A small camera housing on a drone has an access hole in its side, through which a driver reaches the screws of a motor. Design the closure for that hole.

1. The hole is round, 26 mm in diameter, in a nylon neck 7 mm deep. Behind the neck its inner edge is free all round. Outside, the housing's side is flat only within 8 mm above and below the hole's centre; beyond that it curves back with a radius of 24 mm.
2. The camera block inside lies 13 mm behind the housing's outer face.
3. It goes in from outside and may be released from inside, with no loose fastener that could fall into the housing or from the aircraft.
4. It stays in place while the camera shakes and turns through any attitude.
5. Spray must not have a straight way in.
6. It weighs as little as possible, since the motors balance the camera.
7. 100 a year.

With no loose fastener allowed, the cap snaps in. PA12 bends without cracking, and powder printing forms the undercut beads without a tool.

Six slots, each 6 mm wide, divide the skirt into six fingers 1.2 mm thick. Each has a bead that stands 0.5 mm beyond the hole's radius and catches behind the neck. A finger is an arc in section, so its inner edges lie 0.86 mm from its neutral axis, not half its thickness. They bend over the 6 mm from the slots' ends to the bead, and pressing them in strains them by about 3 x 0.86 x 0.5 / 6² = 3.6%. Nylon stands that along its printed layers, so the cap is printed lying on its side. The bead's ledge is 7.2 mm below the lip, so the fingers relax once they are through, with 0.2 mm of play. The ledge is square, so the cap comes out only with the fingers pressed in from inside.

The fingers end 9.7 mm behind the outer face, which leaves 3.3 mm to the camera block.

A lip overlaps the hole by 1.4 mm all round. But the lip is flat and the housing's side curves away from it: at the top and bottom of the hole a gap of 0.5 mm is left, or 0.7 mm with the play, and spray would have a straight way through it into slots that ran up to the lip. So the slots begin 1.2 mm beneath the lip: spray that slants in past the lip's rim and over the hole's edge meets the skirt about 0.8 mm beneath the lip, where it is whole. The low dome is hollow, with a 2 mm top, to save weight.

CAD program (build123d, mm):

```python
"""Camera cap, printed lying on its side."""

from build123d import *

UNDER = (Align.CENTER, Align.CENTER, Align.MAX)
SIDE_CAP_D = 26
SIDE_CAP_NECK = 7


def half_section(points, plane=Plane.XZ):
    """The outline of a turned piece, as (radius, height) corners."""
    with BuildSketch(plane) as outline:
        Polygon(*points, align=None)
    return outline.sketch


r, ledge = SIDE_CAP_D / 2 - 0.1, -SIDE_CAP_NECK - 0.2
with BuildPart() as cap:
    revolve(half_section([(0, 6), (10, 6), (r + 1.5, 1.5), (r + 1.5, 0), (r, 0), (r, ledge), (r + 0.6, ledge), (r + 0.6, ledge - 0.5), (r - 0.4, ledge - 2.5), (r - 1.2, ledge - 2.5), (r - 1.2, 1.5), (9, 4), (0, 4)]), Axis.Z)
    with Locations((0, 0, -1.2)):  # the skirt is whole beneath the lip, where spray meets it
        with PolarLocations(r, 6):  # six fingers snap into the shell
            Box(6, 6, 3 - ledge, align=UNDER, mode=Mode.SUBTRACT)

result = cap.part
```
